This is the bone of a prosthetic forearm. Lengths run from the elbow axle toward the wrist, heights from the axle's centre.
- Axle: 6 mm, between side plates 36 mm apart. It turns with the frame, held by an M3 set screw.
- A toothed sector, 12.4 mm wide, sits in the middle on the axle and is held by three 4 x 20 mm pins at radius 9.
- On one side a gear wheel turns, from 10.6 mm off the middle and out to 38 mm from the axle.
- Rear shell: two M3 screws at 32 mm, 14.7 mm either side, seat at -0.4.
- Plastic cover: rests at -4.8 (89 mm), -9 (148 mm) and -10.7 (190 mm); M4 screw at 97 mm.
- Electronics carrier, under the cover: a channel 14.3 mm wide takes the frame; two M3 screws from the gear wheel's side at 110 and 124 mm, height -12.
- End of extension: a buffered post touches at 40 mm, height -8.8. End of flexion: a 3 mm buffer plug at 14 mm, 21 mm off the middle.
- A 10 x 8 mm strain gauge must read the load.
- Load: 223 N across, at 273 mm.
- 150 a year.

At 150 a year I mill it from solid, from both sides and from above. Only the hole for the axle's set screw is drilled from below, 20° off square, in a setting of its own. The shape is one side profile, 26 mm wide, with a slot for the sector.

The slot's end is the weak place. The wheel leaves one cheek only 3.85 mm thick, and the other is 6.75 mm. At the slot's rounded corners they are together 11 mm wide and 9.2 mm deep, and 223 N at 249 mm is 56 N m, or about 355 MPa. That is above the yield of 6061, so the frame is 7075-T6.

Further out it becomes a plain bar about 7 mm deep, flat underneath at -8.8. The post stops against that face, and the gauge goes on it at 61 mm, where the full load gives about 230 MPa and so a strong signal.

Two ears take the shell's screws, and a wing to one side holds the flexion buffer. From 82 mm on, a nose 14 mm wide runs out to 190 mm under the cover.

The model, in build123d:

```python
"""Forearm frame. A fork for the sector, a wing for the flexion stop, two ears for the shell, and a nose on which the cover bears.

x points up and z toward the wrist. The axle's centre is at x = 37, z = 0, so a height from the axle is x - 37. The gear wheel turns on the -y side."""

import math
from build123d import *

ELBOW_X = 37                           # x of the elbow axle's centre
PRESS = 0.02
LEAD_IN = 0.3
SHELL_SCREWS = [(39.1, y, 32) for y in (-14.7, 14.7)]
COVER_SCREW = (34.2, 0, 97)


def polar(r, degrees, centre=(0, 0)):
    return centre[0] + r * math.cos(math.radians(degrees)), centre[1] + r * math.sin(math.radians(degrees))


SECTOR_HALF = 6.2
CHEEK_HALF = 10.1
SECTOR_PINS = [polar(9, a) for a in (40, 100, 160)]
AXLE_D = 6
AXLE_SCREW_ANGLE = 70
AXLE_SCREW_FACE = 14
PLATE_IN = 18
PLATE_OUT = 24
BUMPER_AT = 14
FRAME_UNDER = 28.2
PLATE_MID = (PLATE_IN + PLATE_OUT) / 2
FRAME_HALF, HUB_HALF, FORK_END, FRAME_END = 13, PLATE_IN - 0.2, 26, 190
FORK_HALF, FORK_CORNER = SECTOR_HALF + 0.05, 3.2
NOSE_HALF, NOSE_UNDER, NOSE_ROOT = 7, 21.5, 82
LAND = [(32.2, 89), (28, 148), (26.3, FRAME_END), (25, 254)]   # x, z of the flat inside the cover
SHELL_SEAT, EAR_UNDER, EAR_HALF = 36.6, 33.3, 4
FRAME_SIDE = [(41.3, 0), (37.7, 23, 10), (SHELL_SEAT, 27), (SHELL_SEAT, 37), (34.6, 69, 10), (LAND[0][0], 75, 6), *LAND[:3], (NOSE_UNDER, FRAME_END, 1),
              (NOSE_UNDER, 77, 6), (FRAME_UNDER, 68.5, 6), (FRAME_UNDER, 12, 5.5), (24, 6, 9), (24, -13, 12), (37.5, -13, 2)]
CARRIER_SCREWS = [(25, -NOSE_HALF - 2, z) for z in (110, 124)]
CUT = Mode.SUBTRACT
X, Y, Z = Vector(1, 0, 0), Vector(0, 1, 0), Vector(0, 0, 1)
SIDES = (1, -1)


def outline(corners, plane=Plane.XY):
    """A sketch through corners (x, y) or (x, y, radius)."""
    area = sum(a[0] * b[1] - b[0] * a[1] for a, b in zip(corners, corners[1:] + corners[:1]))
    with BuildSketch() as sketch:
        Polygon(*[tuple(c[:2]) for c in corners[::1 if area > 0 else -1]], align=None)
        for x, y, radius in (c for c in corners if len(c) == 3):
            fillet(sketch.vertices().sort_by_distance((x, y, 0))[0], radius)
    return plane.location * sketch.sketch


def prism(corners, low, high, plane=Plane.XY, mode=Mode.ADD):
    extrude(outline(corners, plane.offset(low)), high - low, dir=plane.z_dir, mode=mode)


def block(xs, ys, zs, radius=0, plane=Plane.XY, mode=Mode.ADD):
    corners = [(xs[i], ys[j], radius)[:3 if radius else 2] for i, j in ((0, 0), (1, 0), (1, 1), (0, 1))]
    prism(corners, min(zs), max(zs), plane, mode)


def rod(d, at, way, length, mode=Mode.ADD):
    add(Solid.make_cylinder(d / 2, length, Plane(origin=at, z_dir=way)), mode=mode)


def hole(d, at, way, depth, mouth=0):
    """A drilled hole; mouth is the diameter of its 90 degree countersink or lead-in."""
    rod(d, at, way, depth, CUT)
    if mouth:
        add(Solid.make_cone(mouth / 2, d / 2, (mouth - d) / 2, Plane(origin=at, z_dir=way)), mode=CUT)


SECTOR_PLACE = Plane((ELBOW_X, 0, 0), x_dir=Z, z_dir=-Y).location   # the sector's frame in the forearm's
AXLE_SCREW = SECTOR_PLACE * Rot(0, 0, AXLE_SCREW_ANGLE) * Pos(0, 0, -(SECTOR_HALF + FRAME_HALF) / 2) * Rot(0, 90, 0)

ear = SHELL_SCREWS[0][2]
with BuildPart() as frame:
    prism(FRAME_SIDE, -FRAME_HALF, FRAME_HALF, Plane.XZ)
    block((10, 50), (-20, -CHEEK_HALF), (-20, ear + EAR_HALF + 11), mode=CUT)   # the output wheel's way
    for side in SIDES:
        block((10, 50), (side * NOSE_HALF, side * 20), (NOSE_ROOT, FRAME_END + 1), mode=CUT)
    block((EAR_UNDER, SHELL_SEAT), (-HUB_HALF, HUB_HALF), (ear - EAR_HALF, ear + EAR_HALF))
    block((EAR_UNDER, SHELL_SEAT), (0, PLATE_OUT), (BUMPER_AT - 3.5, ear - EAR_HALF))
    hole(2.8, (ELBOW_X, PLATE_MID, BUMPER_AT), -X, 5)
    rod(9.4, (ELBOW_X, -HUB_HALF, 0), Y, 2 * HUB_HALF)
    block((-FORK_HALF, FORK_HALF), (-30, FORK_END), (10, 50), FORK_CORNER, Plane.YZ, CUT)
    hole(AXLE_D, (ELBOW_X, -HUB_HALF, 0), Y, 2 * HUB_HALF, AXLE_D + 2 * LEAD_IN)
    for at in SECTOR_PINS:
        hole(4 - PRESS, (SECTOR_PLACE * Pos(*at, CHEEK_HALF)).position, Y, 30, 4 + 2 * LEAD_IN)
    screw = Plane(AXLE_SCREW)
    hole(3, screw.origin, screw.z_dir, AXLE_SCREW_FACE + 1)
    for at in SHELL_SCREWS:
        hole(3, at, -X, 15)
    hole(4, COVER_SCREW, -X, 15)
    for at in CARRIER_SCREWS:
        hole(3, at, Y, 20)

result = frame.part
```
